- A split aluminium hoop locks an electricity meter to its cabinet outdoors. This tab is welded to one end of the hoop and catches a tongue on the other end.
- Datum: the hoop's centre, y toward the top, and the hoop's flat side face.
- That face is flat from radius 84 to 88.5 mm; its rounded edge ends at 90.5 mm. The split is 22 mm left of the top.
- The tongue is 0.8 mm thick and lies 0.8 to 1.6 mm off the face. Its inner edge rides at y 85.6, and its square tooth needs a stop that ends at x 9.
- The tongue has a pip 3 mm across at (−6, 93.3) and a seal slot of 8 x 2 mm at (2.5, 93.3); both must line up here.
- The tongue snaps in by hand and opens only when lifted outward by 2 mm.
- Pull on the closed joint: 100 N.
- 6,000 a year.

The catch can be folded from the tab's own edge, so no second piece is needed. I blank the tab from 0.8 mm aluminium 5052-H32 in a compound die and hem it; the metal matches the hoop it is welded to.

The inner edge turns back into a sheath 10 mm long, with reliefs of 1 mm at both ends so that the fold doesn't tear the rest. Its slot is 1.6 mm wide for the 0.8 mm tongue. It is open outward, so the tongue can be lifted out but can't move sideways off the hoop.

The fold's end, at x 9, is the stop. The tooth meets about 0.7 mm² of its metal: 100 N gives about 140 MPa.

An arc along the hoop's face runs on to x 30 and gives length for the weld. The ear above carries the seal slot and a 3.2 mm hole for the pip. Once a seal is through both slots, the tongue can't be lifted.

The model, in CadQuery:

```python
"""Ring tab. Its hem is a sheath, open outward, that keeps the tongue against it.

Z = 0 is the hoop's side face: the hoop lies toward +Z, tab and tongue toward -Z. The split is toward -X, which is left as seen from +Z.
"""

import cadquery as cq

RING = 181
RING_BORE = 168
RING_T = 0.8
RING_EAR_H, RING_EAR_TOP, RING_EAR_FOOT, RING_EAR_RISE = 6, 18, 32, 14
RING_TAB_X = 30
RING_SLOT, RING_SLOT_AT, RING_PIP_D, RING_PIP = (8, 2), (2.5, RING / 2 + 2.8), 3, [(-6, RING / 2 + 2.8)]
SHEATH_X, SHEATH_TOP, SHEATH_RELIEF = (-1, 9), 91, 1  # the tab's inner edge is hemmed back round the tongue
SHEATH_Y = RING_BORE / 2 + 2 * RING_T  # middle of the hem, on which the tongue's edge rides


def block(xs, ys, zs):
    return (
        cq.Workplane("XY")
        .box(xs[1] - xs[0], ys[1] - ys[0], zs[1] - zs[0], centered=False)
        .translate((xs[0], ys[0], zs[0]))
    )


def ring_ear(x0, x1):
    """A ring's ear with its seal slot, on an arc that runs along the ring's lip from x0 to x1."""
    top = RING / 2 + RING_EAR_H
    lip = (
        cq.Workplane("XY")
        .circle(RING / 2 - 1)
        .extrude(-RING_T)
        .intersect(block((x0, x1), (0, top), (-RING_T, 0)))
    )
    ear = (
        cq.Workplane("XY")
        .polyline([
            (-RING_EAR_FOOT / 2, top - RING_EAR_RISE),
            (RING_EAR_FOOT / 2, top - RING_EAR_RISE),
            (RING_EAR_TOP / 2, top),
            (-RING_EAR_TOP / 2, top),
        ])
        .close()
        .extrude(-RING_T)
        .edges("|Z")
        .edges(">Y")
        .fillet(3)
    )
    bore = cq.Workplane("XY").circle(RING_BORE / 2).extrude(-RING_T)
    slot = cq.Workplane("XY").center(*RING_SLOT_AT).slot2D(*RING_SLOT).extrude(-RING_T)
    return lip.union(ear).cut(bore).cut(slot)


(x0, x1), height = SHEATH_X, SHEATH_TOP - RING_BORE / 2
sheath = (
    cq.Workplane("YZ", origin=(x0, SHEATH_TOP, -2 * RING_T))
    .slot2D(2 * height, 4 * RING_T)
    .slot2D(2 * (height - RING_T), 2 * RING_T)
    .extrude(x1 - x0)
    .cut(block((-RING / 2, RING / 2), (SHEATH_TOP, SHEATH_TOP + RING), (-RING / 2, RING / 2)))
)
pips = cq.Workplane("XY").pushPoints(RING_PIP).circle((RING_PIP_D + 0.2) / 2).extrude(-RING_T)

tab = (
    ring_ear(-RING_EAR_FOOT / 2, RING_TAB_X)
    .cut(block((x0 - SHEATH_RELIEF, x1 + SHEATH_RELIEF), (0, SHEATH_Y + RING_T / 2), (-RING_T, 0)))
    .union(sheath)
    .cut(pips)
)

result = tab
```
